In the tilt linkage of a glass lifter, this link joins a pin on the mast to a pin on the tilting head, 354.7 mm apart. Both pins have 20 mm journals, 12.3 mm long between shoulder and washer, and take flanged lined bushes of 20 × 23 × 11.5 mm with a 1.5 mm flange. It pulls with up to 12 kN and swings by hand, outdoors. Take the lower pin as datum, x toward the upper pin and y toward the glass. At the flat end of the tilt, a shorter link's round eye of 21 mm radius arrives with its centre at x 49.8, y −22.6 mm and must come to rest on this link. At the upright end, that link's straight edge must rest on this one 21 mm from the lower pin's axis. The yearly need is 300.

A straight bar between the pins would run into the shorter link's eye, so the link bends forward round it. Its rear edge has a flat at y −1.6 mm, exactly where the eye arrives, and that flat is the stop. The lower eye's 21 mm radius makes the other stop.

The bend costs strength. At the neck the plate is 32 mm wide and its middle lies 14 mm off the line of pull. In 10 mm plate that gives 12,000 / 320 + 12,000 × 14 / 1,707 = 136 MPa, well inside the 355 MPa of S355. The straight part needs only 24 mm of width, at 50 MPa.

Ten millimetres of plate plus the bush's flange leave 0.8 mm of play on the journal, for the plate's tolerance and its coat. A laser cuts this outline as cheaply as a straight one. Both eyes are then reamed to 23 mm for their bushes.

The part in FreeCAD (millimetres):

```python
"""Long link. Bent round the short link's eye, which meets it just past flat."""

from math import atan2, cos, degrees, dist, radians, sin

import FreeCAD as App
import Part
from FreeCAD import Vector

PLATE = 10
LONG_TOP = (153, 308)  # (y, z) of this link's upper pin on the upright lifter; here y runs away from the glass and z up
LONG_FOOT, SHORT_FOOT = (52, -32), (69, -84)  # and of both links' lower pins, on the tilting head
LONG_L = dist(LONG_TOP, LONG_FOOT)
TILT_STOPS = (-2.1, 121)
LINK_W, EYE_R, EYE_FILLET, KNEE_R, KNEE_END, STOP_W = 24, 21, 10, 30, 220, 28
LINK_BORE = 23
LATCH_AT = (80, 22)


def polar(radius, angle):
    return radius * cos(radians(angle)), radius * sin(radians(angle))


def slope(start, end):
    return degrees(atan2(end[1] - start[1], end[0] - start[0]))


def turned(point, angle):
    return polar(dist(point, (0, 0)), slope((0, 0), point) + angle)


LONG_LEAN = slope(LONG_FOOT, LONG_TOP)
SECOND_STUB = (SHORT_FOOT[0] - LONG_FOOT[0], SHORT_FOOT[1] - LONG_FOOT[1])


def upright_edges(shape):
    return [e for e in shape.Edges if abs(e.CenterOfMass.z - PLATE / 2) < 0.01]


def link_plate(corners, length):
    """A bar with an eye at each end; the lower eye is the origin."""
    points = [Vector(x, y, 0) for x, y in corners]
    bar = Part.Face(Part.makePolygon(points + points[:1])).extrude(Vector(0, 0, PLATE))
    lower_eye = Part.makeCylinder(EYE_R, PLATE)
    # the upper eye is turned to keep its seam inside the bar
    upper_eye = lower_eye.rotated(Vector(0, 0, 0), Vector(0, 0, 1), 180).translated(Vector(length, 0, 0))
    plate = bar.fuse([lower_eye, upper_eye]).removeSplitter()

    rims = [
        e for e in upright_edges(plate)
        if min(dist((e.CenterOfMass.x, e.CenterOfMass.y), (x, 0)) for x in (0, length)) < EYE_R + 1
    ]
    plate = plate.makeFillet(EYE_FILLET, rims)
    knees = [e for e in upright_edges(plate) if 1.5 * EYE_R < e.CenterOfMass.x < length - 1.5 * EYE_R]
    if knees:
        plate = plate.makeFillet(KNEE_R, knees)

    bores = [Part.makeCylinder(LINK_BORE / 2, PLATE + 2, Vector(x, 0, -1)) for x in (0, length)]
    return plate.cut(bores)


half, (x, y) = LINK_W / 2, turned(SECOND_STUB, TILT_STOPS[1] - LONG_LEAN)
back = [(0, -half - 6), (x - STOP_W / 2, y + EYE_R), (x + STOP_W / 2, y + EYE_R), (KNEE_END, -half), (LONG_L, -half)]
front = [(LONG_L, half), (KNEE_END, half), (LATCH_AT[0] - 5, LATCH_AT[1] + EYE_R + 2), (0, half + 4)]

result = link_plate(back + front, LONG_L)
Part.show(result)
```
